- Joins a robot's forearm to the turning output of its roll reducer, and clamps a bearing's inner ring on the way.
- Datum: the bearing's front face on the roll axis; distances forward.
- Behind: a hub with a 44 mm bore ends at −0.5; the bearing's inner ring is 70 mm in bore. Twelve M4 on 57 mm pass through the hub to threads that start at −15.
- Standing still: the housing's nose at 0, and a bearing cap, 90 to 116 mm in diameter, reaching +3.
- Ahead: the forearm's face at +15, with an 80 mm pilot bore 5 mm deep, six M8 on 108 mm and a 6 mm pin on that circle, midway between two of them and opposite the zeroing key.
- A cable guard tube with a 28 mm pilot and three M3 on 38 mm is fixed in the middle.
- Peak torque 127 N m; tilting 456 N m in an emergency stop.
- An 8 mm key marks its zero against the nose. 800 a year.

Apart from its holes and one slot, the ring is round about one axis, so it is turned, then drilled and milled. C45 steel suits the short threads: each M8 gets about 10 mm.

A raised boss, 80 mm across, touches only the bearing's inner ring. The hub stops 0.5 mm short, so the twelve M4 squeeze that ring. At about 5.8 kN each they hold 12 × 5.8 × 0.15 × 30 mm = 313 N m by friction even where the hub meets the reducer, over twice the peak torque.

Outside the boss the rear face stands 1 mm clear of the nose. A groove 3 mm deep gives the bearing's cap 1 mm of room. The M8 threads open into this groove, so their screws must end before it.

A 44 mm spigot centres the ring in the hub, and an 80 mm spigot centres the forearm. The front is recessed down to a 9 mm web, which hides the M4 heads and the guard tube's flange inside the forearm. The outside is 130 mm, and an 8 mm slot takes the zeroing key.

The part in CadQuery (millimetres):

```python
"""Roll ring. z runs forward along the roll axis from the ring's rear face, 1 mm ahead of the bearing's front face.
Names that end in _X count from the elbow axis, where that face of the bearing lies at 151."""

import math
import cadquery as cq

PLAY = 0.04  # off the diameter of a spigot
PITCH = {3: 0.5, 4: 0.7, 5: 0.8, 6: 1, 8: 1.25, 10: 1.5, 12: 1.75, 14: 2}
CLEAR = {3: 3.4, 4: 4.5, 5: 5.5, 6: 6.6, 8: 9, 10: 11, 14: 15.5}
ROLL_GEAR = {"output_z": 21, "output_pcd": 57, "output_count": 12, "output_screw": 4}
ROLL_BEARING = (70, 100, 13)
ROLL_BEARING_X = 138
ZERO_KEY = 8
ZERO_DEPTH = 4
ROLL_SEAT_X = 115
RING_X, RING_D, RING_WEB_X = 152, 130, 160  # the black ring on the roll reducer
ROLL_TUBE, ROLL_TUBE_PCD = (27, 23, 28, 46, 63), 38  # outside, bore, pilot, flange, rear end
NECK_X = 166
NECK_PCD = 108
NECK_PILOT = 80


def blind_hole(d, depth, core, extra):
    """The cutter of a blind hole from z = 0 down: full diameter, then the core drill's radius and its tip."""
    profile = [(0, 0), (d / 2, 0), (d / 2, -depth), (core, -depth), (core, -depth - extra),
               (0, -depth - extra - core * math.tan(math.radians(20)))]
    return cq.Workplane("XZ").polyline(profile).close().revolve(360, (0, 0, 0), (0, 1, 0))


HUB_X = ROLL_SEAT_X + ROLL_GEAR["output_z"]
CLAMP_GAP = 0.5  # hub and cap end short of the bearing's faces, so that their screws squeeze its rings
HUB_L = ROLL_BEARING_X + ROLL_BEARING[2] - CLAMP_GAP - HUB_X
HUB_R = 40
HUB_BORE = 44
CAP_R = 58
CAP_L = ROLL_BEARING[2] + 3
RING_T, RING_WEB, RING_BOSS, RING_RECESS = NECK_X - RING_X, RING_WEB_X - RING_X, HUB_X + HUB_L + CLAMP_GAP - RING_X, ROLL_BEARING_X + CAP_L + 1 - RING_X
RING_SPIGOT, NECK_SPIGOT = (HUB_BORE - PLAY) / 2, (NECK_PILOT - PLAY) / 2
ROLL_RING = [(RING_SPIGOT - 0.5, RING_BOSS - 3), (RING_SPIGOT, RING_BOSS - 2.5), (RING_SPIGOT, RING_BOSS), (HUB_R, RING_BOSS), (HUB_R, 0), (RING_D / 2 - 0.5, 0), (RING_D / 2, 0.5),
             (RING_D / 2, RING_T - 0.5), (RING_D / 2 - 0.5, RING_T), (NECK_SPIGOT, RING_T), (NECK_SPIGOT, RING_T + 3.5), (NECK_SPIGOT - 0.5, RING_T + 4),
             (34, RING_T + 4), (34, RING_WEB), (ROLL_TUBE[2] / 2 + 0.5, RING_WEB), (ROLL_TUBE[2] / 2, RING_WEB - 0.5), (ROLL_TUBE[2] / 2, RING_BOSS - 3)]

piece = cq.Workplane("YZ").polyline(ROLL_RING).close().revolve(360, (0, 0, 0), (0, 1, 0))

# output screws
piece = piece.cut(
    cq.Workplane("XY", origin=(0, 0, RING_BOSS))
    .polarArray(ROLL_GEAR["output_pcd"] / 2, 0, 360, ROLL_GEAR["output_count"])
    .circle(CLEAR[ROLL_GEAR["output_screw"]] / 2)
    .extrude(RING_WEB - RING_BOSS)
)

# neck screws
piece = piece.cut(
    cq.Workplane("XY")
    .polarArray(NECK_PCD / 2, 30, 360, 6)
    .circle(8 / 2)
    .extrude(RING_T)
)

# neck dowel
piece = piece.cut(blind_hole(6, 7, 6 / 2 - 0.1, 1.5).translate((-NECK_PCD / 2, 0, RING_T)))

# guard tube
tube_hole = blind_hole(3, 7, (3 - PITCH[3]) / 2, 3 * PITCH[3]).translate((ROLL_TUBE_PCD / 2, 0, RING_WEB))
for angle in (15, 135, 255):
    piece = piece.cut(tube_hole.rotate((0, 0, 0), (0, 0, 1), angle))

# room of the bearing's cap
piece = piece.cut(
    cq.Workplane("XY")
    .circle(CAP_R - 8 + 18 / 2)
    .circle(CAP_R - 8 - 18 / 2)
    .extrude(RING_RECESS)
)

# zero slot
r0, r1 = RING_D / 2 - 8, RING_D / 2 + 7
zero_slot = (
    cq.Workplane("XY")
    .center((r0 + r1) / 2, 0)
    .rect(r1 - r0, ZERO_KEY)
    .extrude(ZERO_DEPTH)
    .edges("|Z")
    .fillet(0.42 * ZERO_KEY)
)
piece = piece.cut(zero_slot)

result = piece
```
